Each of 500,000 micro servos a year carries one printed name label on its case. It goes into a flat recess 9.9 mm wide and 0.2 mm deep. Measured from the recess's closed upper end, the floor is flat for 5.8 mm and then rounds over the edge of the case. The label must lie flush, stay down in damp air and when rubbed by fingers, and be placed by hand.

Damp and handling rule out paper, so the label is self-adhesive PET film. At 0.2 mm thick it fills the recess, whose walls shield its upper edge and both sides from fingers. The recess is open at its lower end, so the label's lower edge stands bare there, 0.2 mm high: a finger that rubs uphill can catch it, and only the adhesive holds it down. That has yet to be proved: the film needs a permanent acrylic adhesive that suits the ABS case, and samples on moulded cases must be rubbed uphill after some days in damp air before the labels are ordered. If the edge lifts, the recess must get a wall at its lower end too.

It measures 9.5 x 5.0 mm. That leaves 0.2 mm on each side for placing by hand. Set 0.1 mm from the upper end, it stops 0.7 mm before the floor begins to round over, so the film never has to bend. The corners have a radius of 0.7 mm, because a sharp corner lifts first. A steel-rule die cuts the outline from a narrow web.

The part in FreeCAD (millimetres):

```python
"""Label."""

import FreeCAD as App
import Part
from FreeCAD import Vector

LABEL_L = 5.0
LABEL_W = 9.5
LABEL_T = 0.2
LABEL_R = 0.7

label = Part.makeBox(LABEL_L, LABEL_W, LABEL_T, Vector(-LABEL_L / 2, -LABEL_W / 2, 0))
corners = [e for e in label.Edges if abs(e.CenterOfMass.z - LABEL_T / 2) < 1e-6]
label = label.makeFillet(LABEL_R, corners)

result = label
Part.show(result)
```
